On the ball screw of a servo press sits a gear that passes on up to 64 N m at 246 rpm, in grease, over two shifts; a 16-tooth pinion of module 1.5, 20° and +0.3 shift drives it at 67:16 from 62.25 mm away. Measured back from the screw's shoulder, the seat is 20.01 mm across and 39.5 long, with a 6×6×36 key at its middle and a washer and screw at its end; the pinion's teeth run from −1 to 21, and a 35×62×14 bearing, which supports the screw's end through this part, starts at 23. Another gear's hub 1 ahead of the shoulder and a bearing's face 22 behind it limit the rim, and 300 pieces are needed a year.

The key sets the length. At 64 N m it carries 6.4 kN, and with 30 mm of straight flank, 2.2 high, that is 97 N/mm². A hub only as wide as the 20 mm rim would take an 18 mm key and load it to about 240. So the hub is 40 long, and the tail bearing sits on its rear part. It also stands 0.5 past the screw's end, so the washer clamps it to the shoulder.

The centre distance asks for 67 teeth with −0.3 shift. The rim is 20 wide, inside the pinion's 22, and stays 2 mm off the bearing behind it.

At the peak the flanks see roughly 190 × 2.5 × √(1,270 / (20 × 24) × 5.19 / 4.19) = 860 N/mm², so I use 16MnCr5, hobbed and case hardened. Bore, bearing seat and both ends are ground afterwards. A 1.5 mm relief lets the wheel run out at the bearing's 41 mm shoulder.

CAD program (CadQuery, mm):

```python
"""Screw wheel. Its long hub is tight on the screw, and carries the tail bearing.

Z = 0 is the hub's rear end; Z runs forward, and the screw's shoulder is at Z = 40.
"""

from math import acos, cos, pi, radians, sin, tan
import cadquery as cq

EDGE = 0.5
ROOT_R = 2
KEYWAY_R = 0.5
RELIEF_W = 1.5
SCREW_WHEEL = (1.5, 67, -0.3, 20)  # module, teeth, shift, width
BACKLASH, PRESSURE_ANGLE = 0.06, 20
B6007 = (35, 43.6, 62, 14)  # bore, inner, outside, width
JOURNAL_TIGHT = 0.01
SCREW_KEY = (6, 6, 36, 3.5, 2.8)  # DIN 6885: 97 N/mm2 on its flanks at 64 N m
SHAFT_D = 20
SCREW_WHEEL_L = 40
TAIL_SEAT_L = 17
TAIL_SHOULDER_D = 41


def tip_diameter(gear):
    module, teeth, shift, _ = gear
    return module * (teeth + 2 + 2 * shift)


def gear_face(gear, z):
    """The outline at z of an involute spur gear with a tooth on +X."""
    module, teeth, shift, _ = gear
    alpha, pitch_r = radians(PRESSURE_ANGLE), module * teeth / 2
    base_r, root_r, tip_r = pitch_r * cos(alpha), pitch_r + module * (shift - 1.25), tip_diameter(gear) / 2
    thickness = module * (pi / 2 + 2 * shift * tan(alpha)) - BACKLASH

    def half_angle(r):
        a = acos(min(base_r / r, 1))
        return thickness / (2 * pitch_r) + tan(alpha) - alpha - tan(a) + a

    foot_r = root_r + 0.3 * module
    flank = [(root_r, half_angle(foot_r) + 0.2 * module / root_r)] + [(r, half_angle(r)) for r in (foot_r + (tip_r - foot_r) * k / 5 for k in range(6))]
    outline, step = cq.Workplane("XY", origin=(0, 0, z)), 2 * pi / teeth
    for k in range(teeth):
        at = lambda r, a: (r * cos(k * step + a), r * sin(k * step + a))
        rising, falling = [at(r, -a) for r, a in flank], [at(r, a) for r, a in reversed(flank)]
        outline = (
            outline.spline(rising)
            .threePointArc(at(tip_r, 0), falling[0])
            .spline(falling)
            .threePointArc(at(root_r, step / 2), at(root_r, step - flank[0][1]))
        )
    return outline.close()


def toothed(gear, z):
    """A gear's body from its rear face at z."""
    width = gear[3]
    return gear_face(gear, z).extrude(width)


def keyway(d, length, key):
    reach = d / 2 + key[4]
    return cq.Workplane("XY").center(0, reach / 2).rect(key[0], reach).extrude(length).edges("|Z").fillet(KEYWAY_R)


def keyed_bore(d, length, key):
    """The bore with a lead-in at both ends, and its keyway."""
    r = d / 2
    hole = (
        cq.Workplane("XZ")
        .polyline([(0, 0), (r + EDGE, 0), (r, EDGE), (r, length - EDGE), (r + EDGE, length), (0, length)])
        .close()
        .revolve(360, (0, 0, 0), (0, 1, 0))
    )
    return hole.union(keyway(d, length, key))


# The hub: a ground journal, tight in its bearing, with the wheel's half-round run-out at the shoulder
journal_r = (B6007[0] + JOURNAL_TIGHT) / 2
hub = (
    cq.Workplane("XZ")
    .moveTo(0, 0)
    .lineTo(journal_r - EDGE, 0)
    .lineTo(journal_r, EDGE)
    .lineTo(journal_r, TAIL_SEAT_L - RELIEF_W)
    .threePointArc((journal_r - RELIEF_W / 2, TAIL_SEAT_L - RELIEF_W / 2), (journal_r, TAIL_SEAT_L))
    .lineTo(TAIL_SHOULDER_D / 2, TAIL_SEAT_L)
    .lineTo(TAIL_SHOULDER_D / 2, SCREW_WHEEL_L)
    .lineTo(0, SCREW_WHEEL_L)
    .close()
    .revolve(360, (0, 0, 0), (0, 1, 0))
)

# Blends the hub into the rear face of the gear
rear = SCREW_WHEEL_L - SCREW_WHEEL[3]
wheel = (
    toothed(SCREW_WHEEL, rear)
    .union(hub)
    .edges(cq.selectors.NearestToPointSelector((0, 0, rear)))
    .fillet(ROOT_R)
)

result = wheel.cut(keyed_bore(SHAFT_D, SCREW_WHEEL_L, SCREW_KEY))
```
